A toy bird's tail is cloth on a frame of thin carbon rods. At each rear corner, two rods need joining.

- Both rods are 0.7 mm in diameter and lie against the cloth's underside.
- Their axes meet at 71 degrees; each rod stops 1.2 mm short of the meeting point.
- The cloth is glued to the joint's top face, flush with the rods.
- The same piece should fit the left and the right corner.
- Rods are laid in from above and glued.
- Load: up to 2 N pressed on the corner. The joint must outlast the rods.
- It sits at the far end of the tail, so every tenth of a gram counts.
- Quantity: 100,000 a year.

Rods that drop in from above want open grooves, and cloth that lies flush wants those grooves in the top face. So this is a flat V in moulded nylon with one groove along each leg, formed by ridges on the core. No slides are needed.

The legs stand 35.5 degrees either side of a centre line. That symmetry is what lets one piece fit both corners.

Each leg is 6 mm long and holds 4.8 mm of rod. This is the free end of both rods, so it passes on force and hardly any bending: 2 N over 4.8 x 0.8 mm of groove is about 0.5 MPa on the glue, and the rods will break first.

The grooves are 0.8 mm wide, which leaves 0.05 mm of glue round the rod. With 0.65 mm of nylon at each side and 0.7 mm beneath, the leg comes to 2.1 x 1.45 mm, close to the thinnest that fills easily.

The model, in OpenSCAD:

```openscad
// Tail corner. Joins an edge rod to the rear rod. X halves the corner, and z = 0 bears on the skin.

$fn = 96;

SEAT_PLAY = 0.1;  // round what is glued into a hard socket
TAIL_WIDTH = 110;
TAIL_LENGTH = 90;
TAIL_ROOT = 48;
TAIL_ROD_D = 0.7;
// the grooved seats of the tail rods
SEAT_W = 2.1;
SEAT_T = 1.45;
SEAT_LENGTH = 6;
SPLAY = atan2((TAIL_WIDTH - TAIL_ROOT) / 2, TAIL_LENGTH);
CORNER_GAP = 1.2;
CORNER_LEGS = [for (side = [1, -1]) side * (90 - SPLAY) / 2];

// The seat of a tail rod along x, open at the top, which is z = 0.
module groove(length) {
    width = TAIL_ROD_D + SEAT_PLAY;
    rotate([90, 0, 90])
        linear_extrude(length)
            translate([0, -TAIL_ROD_D / 2]) {
                circle(d = width);
                translate([-width / 2, 0])
                    square([width, TAIL_ROD_D]);
            }
}

module corner() {
    difference() {
        translate([0, 0, -SEAT_T])
            linear_extrude(SEAT_T) {
                circle(d = SEAT_W);
                for (angle = CORNER_LEGS)
                    rotate(angle)
                        translate([0, -SEAT_W / 2])
                            square([SEAT_LENGTH, SEAT_W]);
            }
        for (angle = CORNER_LEGS)
            rotate(angle)
                translate([CORNER_GAP, 0, 0])
                    groove(SEAT_LENGTH);
    }
}

corner();
```
